In a dry-type transformer, two taped copper bars stand upright beside the core with a laminate spacer between them. A short circuit drives them apart, and something must hold them together.

- Bars and spacer form a bundle of 85 x 47 mm with corners of radius 4.5 mm. Its middle is 161 mm from the coil's axis, its long side across the radius.
- The spacer is 18 mm high; directly above it the outer bar starts to bend.
- Force: 2 kN, pushing the bars apart along the 47 mm side.
- Voltage between the bars: 231 V.
- Room: an insulating cylinder of radius 193 mm outside, and an earthed steel plate 130 mm from the axis inside.
- Temperature: up to 165 °C, with no access for retightening.
- We make 900 a year.

A closed band of resin-glass tape is wound on in place and cured. It takes the true shape of the bundle and has no buckle or screw that could work loose where nobody can retighten it. A steel band would bridge the two bars through their tape alone.

The band is 18 mm wide, as high as the spacer, so every turn is backed by it and none runs onto the bend.

It is built up to 1.5 mm. Two legs share the force: 2,000 N / (2 × 18 × 1.5 mm²) = 37 MPa, a light load for glass laid along the pull.

The thickness also suits the room. The finished band measures 88 x 50 mm. Its outer corners reach a radius of 190 mm, 3 mm inside the cylinder, and its inner face stays 6 mm from the steel plate.

The part in build123d (millimetres):

```python
"""Bar lashing, drawn about the middle of the bundle, 161 from the coil's axis; y runs along the radius, and z up from the band's lower edge."""

from build123d import *

LV_TUBE_R = (135, 140)
INNER_PACK_R = (150, 162)
OUTER_PACK_R = (172, 182)
DUCT = INNER_PACK_R[0] - LV_TUBE_R[1]
BAR_W = 80
BAR_T = 10
BAR_EDGE_R = 2
BAR_WRAP_T = 2.5
CLEAT_H, LASHING_T = 18, 1.5
START_BAR_Y, PHASE_BAR_Y = LV_TUBE_R[1] + BAR_T / 2, OUTER_PACK_R[1] - DUCT + BAR_T / 2
WRAPPED_W, WRAPPED_T, WRAPPED_R = BAR_W + 2 * BAR_WRAP_T, BAR_T + 2 * BAR_WRAP_T, BAR_EDGE_R + BAR_WRAP_T
BAR_SPACING = PHASE_BAR_Y - START_BAR_Y
spacing = BAR_SPACING

with BuildPart() as part:
    with BuildSketch():
        both = RectangleRounded(WRAPPED_W, spacing + WRAPPED_T, WRAPPED_R)
        offset(amount=LASHING_T)
        add(both, mode=Mode.SUBTRACT)
    extrude(amount=CLEAT_H)

result = part.part
```
